- Closes the back of a sheet metal box that holds a touch screen, an emergency stop and their wiring. Opened only for service.
- Datum: the middle of the box's back.
- The box is 264 wide and 229 high outside. Lips 15 mm wide run along its left and right sides, with 2.3 mm holes at x ±123, y ±90 for 2.9 mm tapping screws.
- The cover may not stand out past the box, which sits against frame rails on two sides.
- Load: a hand's push. Dry indoor air, 24 V inside.
- Fitters hold it by its edges.
- 40 a year.

A plain flat sheet is enough, since the box's own rims stiffen the opening. I take 1.2 mm DC01, laser cut and powder coated.

It measures 263 x 228 mm, which keeps it 0.5 mm inside the box all round, so a slightly skewed cover still clears the rails. The corners have a 2 mm radius.

Four 3.4 mm holes lie over the lips' holes. They give the 2.9 mm screws 0.25 mm of play each way, enough for the tolerance of a folded box.

Because the sheet is held by its edges, they are brushed to 0.3 mm on both sides before coating. The screw holes are left as cut, as the heads cover them.

CAD program (CadQuery, mm):

```python
"""Box cover."""

import cadquery as cq

SIDES = (-1, 1)
CLEAR = {3: 3.4, 4: 4.5, 5: 5.5, 6: 6.6, 8: 9, 10: 11}
SHEET_T = 1.2
EDGE_BREAK = 0.3  # brushed onto the cut edges that a hand meets
BOX_W = 264
BOX_H = 229
COVER_SCREWS = [(s * (BOX_W / 2 - 9), y) for s in SIDES for y in (-90, 90)]

cover = (
    cq.Workplane("XY")
    .box(BOX_W - 1, BOX_H - 1, SHEET_T, centered=(True, True, False))
    .edges("|Z")
    .fillet(2)
    .faces("<Z or >Z")
    .edges()
    .chamfer(EDGE_BREAK)
    .faces(">Z")
    .workplane(origin=(0, 0, SHEET_T))
    .pushPoints(COVER_SCREWS)
    .hole(CLEAR[3])
)

result = cover
```
